This wheel in a servo's gear train is driven low down but must turn a pinion that sits high up, with a fixed boss in between. Take the boss's top as zero: the boss is up to 6.6 mm across and goes down 5.7 mm. The driving pinion has 12 teeth, module 0.3, shift +0.4, and runs 9.0 mm away from -4.2 to -2.1 mm. Directly above it, on its axis, turns a gear of 3.2 mm radius; below -4.2 mm lies another wheel. The steel pinion to be turned stands on the boss, with a toothed end 3.59 mm across from 0 to 1.7 mm, and a large wheel sweeps over from 2.4 mm. Stall brings 0.15 N m, at most 800 rpm when free. 50,000 are made each year.

The boss blocks a flat wheel, so the part is a hat: a toothed brim low down, a sleeve over the boss and a web on top that grips the pinion.

The brim has 48 teeth with a shift of -0.4, from the centre distance, and is 1.3 mm thick. It lies from -3.8 to -2.5 mm, which leaves 0.4 mm to the gears below and above. At stall 0.15 / 0.0072 = 21 N gives about 135 MPa at the tooth root. Brass C360 bears that, so the hat is turned from bar, bored from below and hobbed without hardening.

The sleeve is 9.0 mm outside and 7.1 mm inside, so it clears the boss by at least 0.25 mm with a 0.95 mm wall. The web is 1.6 mm thick, from 0.1 to 1.7 mm. Its 3.5 mm bore lets the 3.59 mm steel teeth bite along that length, more than the brim's thickness would offer.

The part in build123d (millimetres):

```python
"""Wheel 2. A hat that covers the fixed boss and lifts its pinion to the top level. Its z = 0 is the brim's underside, 3.8 mm below the boss's top."""

from math import acos, cos, hypot, pi, radians, sin, tan
from typing import NamedTuple
from build123d import *

class Gear(NamedTuple):
    module: float
    teeth: int
    shift: float
    backlash: float  # taken off each tooth's thickness
    root_r: float = 0.0  # of moulded teeth; the hob rounds the roots of the others

    @property
    def pitch_d(self):
        return self.module * self.teeth

    @property
    def tip_d(self):
        return self.pitch_d + 2 * self.module * (1 + self.shift)

    @property
    def root_d(self):
        return self.pitch_d - 2 * self.module * (1.25 - self.shift)


PRESSURE_ANGLE, SHIFT = 20, 0.4
WHEEL_1 = WHEEL_2 = Gear(0.3, 48, -SHIFT, 0.03)
LEAD_IN = 0.3
WHEEL_2_Z, WHEEL_2_T, HAT_D, HAT_BORE, HAT_Z, HAT_WEB = 25.8, 1.3, 9.0, 7.1, 31.3, 1.6
WHEEL_BORE = 3.5
BREAK = 0.1


def polar(r, angle):
    return r * cos(angle), r * sin(angle)


def toothed(gear):
    """The outline of an involute gear, with a tooth on +X."""
    pressure = radians(PRESSURE_ANGLE)
    base, root, tip = gear.pitch_d / 2 * cos(pressure), gear.root_d / 2, gear.tip_d / 2
    thickness = pi / 2 + 2 * gear.shift * tan(pressure) - gear.backlash / gear.module

    def flank(r, side):
        roll = acos(base / r)
        return polar(r, side * (thickness / gear.teeth + tan(pressure) - pressure - tan(roll) + roll))

    foot = max(base, root + 1.2 * gear.root_r)
    with BuildSketch() as tooth:
        with BuildLine():
            for side in (1, -1):
                ThreePointArc(flank(foot, side), flank((foot + tip) / 2, side), flank(tip, side))
            ThreePointArc(flank(tip, 1), (tip, 0), flank(tip, -1))
            Polyline(flank(foot, 1), (0, 0), flank(foot, -1))
        make_face()
    with BuildSketch() as outline:
        Circle(root)
        with PolarLocations(0, gear.teeth):
            add(tooth.sketch)
        if gear.root_r:
            fillet([v for v in outline.vertices() if hypot(v.X, v.Y) < root + 0.01], gear.root_r)
    return outline.sketch


def section(*points):
    """Half the section of a round piece, as (diameter, height) corners."""
    with BuildSketch(Plane.XZ) as half:
        with BuildLine():
            Polyline([(d / 2, z) for d, z in points], close=True)
        make_face()
    return half.sketch


def bore_wall(d, z0, z1, edge=BREAK):
    """The corners of a bore with broken edges, from its top to its bottom."""
    return (d + 2 * edge, z1), (d, z1 - edge), (d, z0 + edge), (d + 2 * edge, z0)


top = HAT_Z - WHEEL_2_Z
with BuildPart() as hat:
    extrude(toothed(WHEEL_2), amount=WHEEL_2_T)
    revolve(section((0, WHEEL_2_T), (HAT_D, WHEEL_2_T), (HAT_D, top - LEAD_IN), (HAT_D - 2 * LEAD_IN, top), (0, top)))
    revolve(section((0, 0), (0, top), *bore_wall(WHEEL_BORE, top - HAT_WEB, top)[:2], (WHEEL_BORE, top - HAT_WEB), (HAT_BORE, top - HAT_WEB), (HAT_BORE, 0)), mode=Mode.SUBTRACT)

result = hat.part
```
